The drive shaft of a small belt conveyor turns at 120 rpm and passes 6 N m, 12 at the peak, from a gear motor to a drum. Measured along the axis from the belt's middle, the drum fills −88 to 88 with a 24 mm bore and an M8 set screw at −70 and at 70; 6004 bearings sit at −118.5 to −106.5, which locates the shaft, and at 105.5 to 117.5, which floats; the motor's 20 mm hollow shaft spans 123 to 174, with a 6 × 6 × 25 key centred at 148. The belt loads the drum with up to 600 N, cleaning is by damp cloth, and the yearly need is 40.

Damp wiping asks for stainless, and 303 turns freely, so the shaft is turned between collet and centre, with keyseat and flats milled afterwards.

It is 20 mm at both ends for bearings and motor, and 23.97 between them for the drum's bore. That one step makes both bearing shoulders, at −106.5 and 105.5. The front end stands 4.5 mm past its bearing; the other stops at 170, inside the motor's hollow shaft.

Flats 14 wide and 11 from the axis lie under the two set screws. They give the screws a face to drive on, and a raised burr stays below the diameter, so the drum still slides off.

Peak torque on 20 mm gives 16 × 12,000/(π·20³) = 8 MPa. The belt's 600 N, spread over 160 mm, adds about 16 MPa of bending at mid-span. Stiffness and standard bearings set the size, not strength.

The model, in FreeCAD:

```python
"""Head shaft."""

import FreeCAD as App
import Part
from FreeCAD import Vector

BOTH = (-1, 1)


def half_section(profile):
    """Half section of a turned piece. Each corner is (diameter, z) or (diameter, z, chamfer)."""
    corners = [Vector(p[0] / 2, 0, p[1]) for p in profile]
    points = []
    for k, (corner, given) in enumerate(zip(corners, profile)):
        if len(given) == 3:
            points += [corner + (corners[(k + step) % len(corners)] - corner).normalize() * given[2] for step in (-1, 1)]
        else:
            points.append(corner)
    return Part.Face(Part.makePolygon(points + points[:1]))


def block(x, y, z):
    """Box between the given (from, to) pairs."""
    return Part.makeBox(x[1] - x[0], y[1] - y[0], z[1] - z[0], Vector(x[0], y[0], z[0]))


BEARINGS = {"6205": (25, 52, 15), "6004": (20, 42, 12), "6202": (15, 35, 11), "6002": (15, 32, 9), "6902": (15, 28, 7), "6800": (10, 19, 5)}


def keyseat(key):
    x = key["shaft"] / 2 - key["depth"]
    r = key["width"] / 2
    low = key["z"] - key["length"] / 2
    high = key["z"] + key["length"] / 2
    seat = Part.Wire([
        Part.LineSegment(Vector(x, r, low + r), Vector(x, r, high - r)).toShape(),
        Part.Arc(Vector(x, r, high - r), Vector(x, 0, high), Vector(x, -r, high - r)).toShape(),
        Part.LineSegment(Vector(x, -r, high - r), Vector(x, -r, low + r)).toShape(),
        Part.Arc(Vector(x, -r, low + r), Vector(x, 0, low), Vector(x, r, low + r)).toShape(),
    ])
    return Part.Face(seat).extrude(Vector(key["depth"] + 0.1, 0, 0))


CONVEYOR_HALF = 94
SIDE_T = 6
HEAD_T = 8
SIDE_FACE = CONVEYOR_HALF + SIDE_T
BOSS_OUT = 20
HEAD_SEAT = 24
DRUM_SCREW_Z = 70
DRUM_FLAT = 11
BOSS_LIP = 1.5
HEAD_BEARING_Z = SIDE_FACE + BOSS_OUT - BOSS_LIP - BEARINGS["6004"][2]
HEAD_FLOAT = 1  # the front bearing locates the shaft; the rear one slides in its boss, this far from the lip
FREE_BEARING_Z = HEAD_BEARING_Z - HEAD_FLOAT
GEAR_MOTOR_Z = (SIDE_FACE + HEAD_T, 174)
HEAD_KEY = {"shaft": 20, "z": 148, "width": 6, "length": 25, "depth": 3.5}  # DIN 6885: depth in the shaft
HEAD_SHAFT = [(0, -SIDE_FACE - BOSS_OUT - 3), (20, -SIDE_FACE - BOSS_OUT - 3, 1), (20, -HEAD_BEARING_Z), (HEAD_SEAT - 0.03, -HEAD_BEARING_Z, 0.5), (HEAD_SEAT - 0.03, FREE_BEARING_Z, 0.5),
              (20, FREE_BEARING_Z), (20, GEAR_MOTOR_Z[1] - 4, 1), (0, GEAR_MOTOR_Z[1] - 4)]
DRUM_FLAT_W = 14

shaft = half_section(HEAD_SHAFT).revolve(Vector(0, 0, 0), Vector(0, 0, 1), 360)
shaft = shaft.cut(keyseat(HEAD_KEY))
for s in BOTH:
    shaft = shaft.cut(block((DRUM_FLAT, HEAD_SEAT), (-HEAD_SEAT, HEAD_SEAT), (s * DRUM_SCREW_Z - DRUM_FLAT_W / 2, s * DRUM_SCREW_Z + DRUM_FLAT_W / 2)))

result = shaft.removeSplitter()
Part.show(result)
```
